The front of a glass syringe barrel lies in an open cradle on a hand-held holder. A sprung clip has to keep it there and let it go without tools.

Measured from the axis of a 7.7 mm barrel:
- The clip rocks on a 2 mm pin parallel to the barrel, 5.9 mm behind and 2.9 mm below. The pin turns in two lugs, 10.6 mm apart.
- The holder's deck is 5.3 mm below, and its rear wall 8 mm behind.
- A torsion spring sits on the pin, 4.6 mm in diameter and 6.2 mm long. Its free leg reaches 6.5 mm down behind the pin, 37° from vertical, with its outer side 2.3 mm from the pin's axis. It gives 37 N mm shut and 58 N mm after 25° more.
- Barrels from 6.6 to 7.8 mm are pressed down with 4 to 6 N.
- Open, the barrel lifts straight up. A finger opens it with at most 7 N.
- Ethanol wiping; 2,000 a year.

Barrels differ by 1.2 mm, so the clip leaves the gripping to the spring and touches the glass with a flat saddle, which suits any diameter. The saddle presses 25° behind the barrel's top. Its force then passes 6.6 mm from the pin, and 37 / 6.6 gives 5.6 N.

It is one acetal moulding, tough enough for daily opening and unharmed by ethanol. Two hooks, 1.8 mm thick, stand 6.7 mm apart with the 6.2 mm coil between them. They carry the saddle, which is 2.8 mm wide and dished to 1 mm at its middle.

Behind the pin a 1.5 mm thick paddle lies on the spring's leg and reaches 10 mm down. A finger 9 mm from the pin needs 58 / 9 = 6.4 N. After 25° the hooks' lower ends land on the holder's rear wall. The saddle's edge is then 4.1 mm behind the axis, just clear of a 7.8 mm barrel.

The 1.98 mm hole grips the pin, so the pin turns in the lugs.

The model, in CadQuery:

```python
"""Clip. About its pin. Two hooks carry the dished saddle and, behind the body, the paddle that opens it. With no barrel in, their toes land on the deck."""

import math
import cadquery as cq

AXIS = 36.5  # height of the barrel's axis in the holder
BARREL_D = 7.7
DECK = 31.2
BACK = [(-4, 8), (40, 8), (52, 8.8), (61, 10.3), (69, 11.9), (77, 12.9), (88, 13), (103, 13), (110, 14.8), (119, 15)]
HOOKS, HOOK_T, HOOK_TOP, HOOK_BACK, HOOK_DEPTH = (18.5, 27), 1.8, 41.4, 8.6, 2.5
SADDLE_LEAN, SADDLE_W, SADDLE_T = 25, 2.8, 1
CLIP_Y = 5.9
CLIP_Z = 33.6
CLIP_SWING = 25
PADDLE_LEAN, PADDLE, PADDLE_T = 37, (4.5, 10), 1.5
TORSION_WIRE = 0.8
TORSION_R = 1.9
ROLL_HOLE = 1.98


def turned(y, z, angle):
    """A point (y, z) turned about the origin that it is measured from: the barrel's axis for the saddle, the pin for the rest."""
    c, s = math.cos(math.radians(angle)), math.sin(math.radians(angle))
    return y * c - z * s, y * s + z * c


def on_saddle(along, out):
    """A place (y, z) from the clip's pin, by its way along the saddle and out from the barrel."""
    y, z = turned(along, BARREL_D / 2 + out, -SADDLE_LEAN)
    return y - CLIP_Y, z + AXIS - CLIP_Z


def on_paddle(along, out):
    """Likewise, by its way down the paddle and out from the face that the spring presses."""
    return turned(TORSION_R + TORSION_WIRE / 2 + out, -along, PADDLE_LEAN)


def swung(y, z):
    """Where a point of the open clip lies when it is shut."""
    return turned(y, z, CLIP_SWING)


top, back, deck, wall = HOOK_TOP - CLIP_Z, HOOK_BACK - CLIP_Y, DECK - CLIP_Z, BACK[0][1] - CLIP_Y
tip, heel, gap = on_saddle(-1, 0), on_saddle(SADDLE_W - 1, 0), HOOKS[1] - HOOKS[0] - HOOK_T

hook = [
    tip, heel, (back - HOOK_DEPTH, heel[1] - 0.1), (back - HOOK_DEPTH, 2.4), (-1.4, 1.55), (-2.8, -1.8), (0, -2.1),
    swung(0.6, deck + 0.15), swung(wall + 0.1, deck + 0.15), swung(wall, -9),
    on_paddle(PADDLE[1], 0), on_paddle(PADDLE[1], PADDLE_T), on_paddle(PADDLE[0], PADDLE_T),
    (back, 0.5), (back, top), (tip[0] + 0.3, top),
]
between_hooks = [
    heel, on_saddle(SADDLE_W - 1, 5), (20, 10), on_paddle(PADDLE[0], PADDLE_T + 1), on_paddle(PADDLE[0], 0),
    on_paddle(PADDLE[1] + 1, 0), (-10, -15), (-10, 3),
]

dish_root = cq.Vector(0, *on_saddle(-3, SADDLE_T + 8))
dish_way = cq.Vector(0, *on_saddle(SADDLE_W, SADDLE_T + 8)) - dish_root
dish = (
    cq.Workplane(cq.Plane(dish_root, xDir=(1, 0, 0), normal=dish_way))
    .circle(8)
    .extrude(dish_way.Length)
    .intersect(cq.Workplane("XY").box(gap, 20, 20, centered=(True, True, False)))
)

clip = (
    cq.Workplane("YZ")
    .polyline(hook)
    .close()
    .extrude(gap / 2 + HOOK_T, both=True)
    .edges(cq.selectors.NearestToPointSelector((0, back, top)))
    .fillet(3.8)
    .edges(cq.selectors.NearestToPointSelector((0, back - HOOK_DEPTH, heel[1] - 0.1)))
    .fillet(1.2)
    .cut(cq.Workplane("YZ").polyline(between_hooks).close().extrude(gap / 2, both=True))
    .cut(dish)
    .cut(cq.Workplane("YZ").circle(ROLL_HOLE / 2).extrude(10, both=True))
)

result = clip
```
